- Ends the swing of a steered drive unit mechanically. One stop for each direction, 240 a year.
- Datum: the steering axis and the top face of the steel plate that carries the unit.
- A dog turns with the unit: an arm 24 mm wide, its corners rounded to 2 mm, reaching a radius of 124 mm, from 3 to 9 mm above the plate.
- It must swing 90° freely each way and be stopped within 2° after that.
- The plate has a round opening of 116 mm radius. Outside it are M10 tapped holes on a 135 mm radius, every 30°, one of them exactly in the 90° direction. They must stay open.
- The steering drive can push with 640 N m.

640 N m at a radius of 120 mm is 5.3 kN, so a small block welded to the plate is enough. I laser cut it 20 x 20 mm from 12 mm S355.

Its inner edge lies at 116 mm, flush with the opening, so it overlaps the dog's tip by 8 mm. The dog's rounded corner leaves 6 x 6 mm of face, which would see about 150 MPa if it bore evenly. But the dog arrives about 1° askew and first touches along a line beside that corner, where the steel yields. The dent can grow to 0.1 mm at most, since the whole face bears by then, and that shifts the stop by only 0.05°. At 12 mm high, the block covers the dog with 3 mm to spare above and below.

The striking face stands 14 mm past the 90° line. The dog's half width is 12, so 2 mm remain at 90° and contact comes about 1° later. That also leaves 9 mm to the edge of the tapped hole at 90°. A square block has no wrong way round for the welder. Only its back and outer edges may be welded, with 5 mm fillets: one on the striking face would stand out 2 mm at the height of the dog's underside and use up the gap, and the inner edge is too near the opening for a bead. The two fillets see about 130 MPa at full push, and in S355 they may see 240.

The part in FreeCAD (millimetres):

```python
"""Steering stop.

z is 0 on the plate's top face. The dog strikes the face at x = 20.
The origin lies 126 mm out from the steering axis and 34 mm past the 90° line.
"""

import FreeCAD as App
import Part
from FreeCAD import Vector

TAB_T = 12

result = Part.makeBox(20, 20, TAB_T, Vector(0, -10, 0))
Part.show(result)
```
